The two AAA cells of a toy handset need a cover that opens only with a tool and keeps its screw. Measure x from the bay's rear wall, y from its middle, and z inward from the outside face. The opening runs to x = 22.8 and y = ±26.2, with a rebate 1.3 mm deep; behind this ledge the bay ends at x = 21.6 and y = ±25. Two slots 5.6 mm wide at y = ±12 run 1.6 mm into the rear wall, behind a lip 1.2 mm thick. The screw stands at x = 25 in a round recess 6.2 mm across and 2.6 mm deep, joined to the opening by a channel 6 mm wide. It is an M2 with a 3.5 mm head 1.3 mm high, a 1.4 mm neck 4 mm long and 3 mm of thread, and its insert starts at z = 5.6. The cells, 10.5 mm across, lie at x = 5.5 and 16.1, z = 6.7. Children will pry at the front edge with a fingernail. Volume: 200,000 a year.

One screw is enough if the other edge hooks in. Two tabs 5 mm wide reach 1.2 mm behind the rear lip, and the edge below them is bevelled so that the door can tilt into place. The plate is 1.3 mm thick, flush with the case, with 0.2 mm of gap at the front and sides.

The screw sits outside the opening, so a tongue 5.6 mm wide joins the plate to a round seat there. Its web is 1 mm thick with a 1.6 mm hole. The 2 mm thread cuts through once at assembly. After that the 1.4 mm neck turns freely and the thread stays behind the web. The neck leaves 3 mm of travel, just enough to leave the insert.

Prying would bend the front edge, which is held only in the middle. A rib 40 mm long runs beside it, up to z = 3.2, in the corner under the round cell. ABS, injection-moulded, gives all this from a straight pull.

The part in CadQuery (millimetres):

```python
"""Battery door. Here x = 0 lies 11.3 mm in front of the bay's rear wall; y and z are the brief's."""

import math
import cadquery as cq

DRAFT = 0.7
GAP = 0.2  # between mouldings that pass each other
BAY = (-11.3, 10.3, 25, 12)
DOOR_T, DOOR_LAP, DOOR_SCREW, DOOR_TABS, TAB_W = 1.3, 1.2, (13.7, 0), (12, -12), 5
WEB_Z = (1.6, 2.6)
CAPTIVE_HOLE = 1.6
DOOR_TONGUE_W, DOOR_RIB = 5.6, (9, 10, 20, 3.2)  # they tie the door to its screw's boss; the rib: from, to, half length, top


def lean(height, degrees=DRAFT):
    return height * math.tan(math.radians(degrees))


def spun(profile, at=(0, 0)):
    """A round body about an upright axis, from its outline (r, z)."""
    return (
        cq.Workplane("XZ")
        .polyline([(0, profile[0][1]), *profile, (0, profile[-1][1])])
        .close()
        .revolve(360, (0, 0, 0), (0, 1, 0))
        .translate((*at, 0))
    )


def block(x0, x1, y0, y1, tip, root):
    """A drafted rib, pad or pocket with these sizes at its tip."""
    spread = 2 * lean(abs(root - tip))
    return (
        cq.Workplane("XY", origin=((x0 + x1) / 2, (y0 + y1) / 2, root))
        .rect(x1 - x0 + spread, y1 - y0 + spread)
        .workplane(offset=tip - root)
        .rect(x1 - x0, y1 - y0)
        .loft(ruled=True)
    )


def prism(points, plane, start, end):
    return cq.Workplane(plane).workplane(offset=start).polyline(points).close().extrude(end - start)


x0, x1, half, _ = BAY
rib_from, rib_to, rib_half, rib_top = DOOR_RIB
door = (
    prism([(x0 + 0.8, 0), (x1 + DOOR_LAP - GAP, 0), (x1 + DOOR_LAP - GAP, DOOR_T), (x0 + GAP, DOOR_T)], "XZ", GAP - half - DOOR_LAP, half + DOOR_LAP - GAP)
    .union(spun([(2.9, 0), (2.85, WEB_Z[1])], DOOR_SCREW))
    .union(block((rib_from + rib_to) / 2, DOOR_SCREW[0], -DOOR_TONGUE_W / 2, DOOR_TONGUE_W / 2, WEB_Z[1], 0))
    .union(block(rib_from, rib_to, -rib_half, rib_half, rib_top, DOOR_T / 2))
)
for y in DOOR_TABS:
    door = door.union(prism([(x0 + 1.8, DOOR_T), (x0 + 1.6, DOOR_T + 1), (x0 - 1.2, DOOR_T + 1), (x0 - 1.2, DOOR_T)], "XZ", y - TAB_W / 2, y + TAB_W / 2))
door = door.cut(spun([(2, -1), (1.95, WEB_Z[0]), (CAPTIVE_HOLE / 2, WEB_Z[0]), (CAPTIVE_HOLE / 2, WEB_Z[1] + 0.1)], DOOR_SCREW))

result = door
```
